- The hinge of a squeegee carrier under a floor scrubber; it lets the carrier rise and fall by a few degrees.
- Datum: the machine's middle plane. The axis is horizontal and square to it.
- Outer supports: two fixed steel lugs, from 81.4 to 85.4 mm each side, with 10.2 mm holes.
- Moving part: two polymer bushes, from 76 to 81 mm each side, with a 10.13 mm bore before they are pressed in.
- Load: up to 475 N at each side.
- It must not wander endways, and must come out for repair with the lugs in place.
- It is splashed with dirty water and detergent, and gets no grease.
- One per machine, 100 a year.

One pin through all four holes keeps both sides of the hinge in line, and slides out sideways for repair.

The bushes run dry and wet, so the surface matters: 303 stainless, ground to 9.95 mm. That leaves 0.18 mm in the free bore, part of which is lost when the bush is pressed in.

The load crosses from lug to bush over 4.9 mm. At 475 N this is 2.3 N m, or 24 MPa in the pin.

A groove 8 mm in diameter near each end takes a standard DIN 6799 clip. The grooves start 171.4 mm apart, 0.3 mm outside each lug. With 4 mm beyond each groove's start the pin is 179.4 mm long. Chamfers of 0.6 mm lead it into the bushes.

CAD program (FreeCAD, mm):

```python
"""Yoke pin, drawn with its axis along z; z = 0 is the machine's middle plane."""

import FreeCAD as App
import Part
from FreeCAD import Vector

PLATE = 4  # thickness of the steel lugs
END_PLAY = 0.4  # at each side of a pivot
PIN_D = 10
BUSH_FLANGE = 1
CLIP_GROOVE, PIN_END = (8, 1.05), 4  # DIN 6799
YOKE_X = 80
YOKE_LUG_X = YOKE_X + BUSH_FLANGE + END_PLAY
YOKE_GRIP = 2 * (YOKE_LUG_X + PLATE) + 0.6


def ring(bore, d, length, z=0.0):
    base = Vector(0, 0, z)
    return Part.makeCylinder(d / 2, length, base).cut(Part.makeCylinder(bore / 2, length, base))


def pin_outside(grip):
    r, end = PIN_D / 2 - 0.025, grip / 2 + PIN_END
    body = Part.makeCylinder(r, 2 * end, Vector(0, 0, -end))
    rims = [e for e in body.Edges if isinstance(e.Curve, Part.Circle)]
    return body.makeChamfer(0.6, rims)


grip = YOKE_GRIP

d, w = CLIP_GROOVE
pin = pin_outside(grip)
for z in (grip / 2, -grip / 2 - w):
    pin = pin.cut(ring(d, PIN_D + 2, w, z=z))

result = pin
Part.show(result)
```
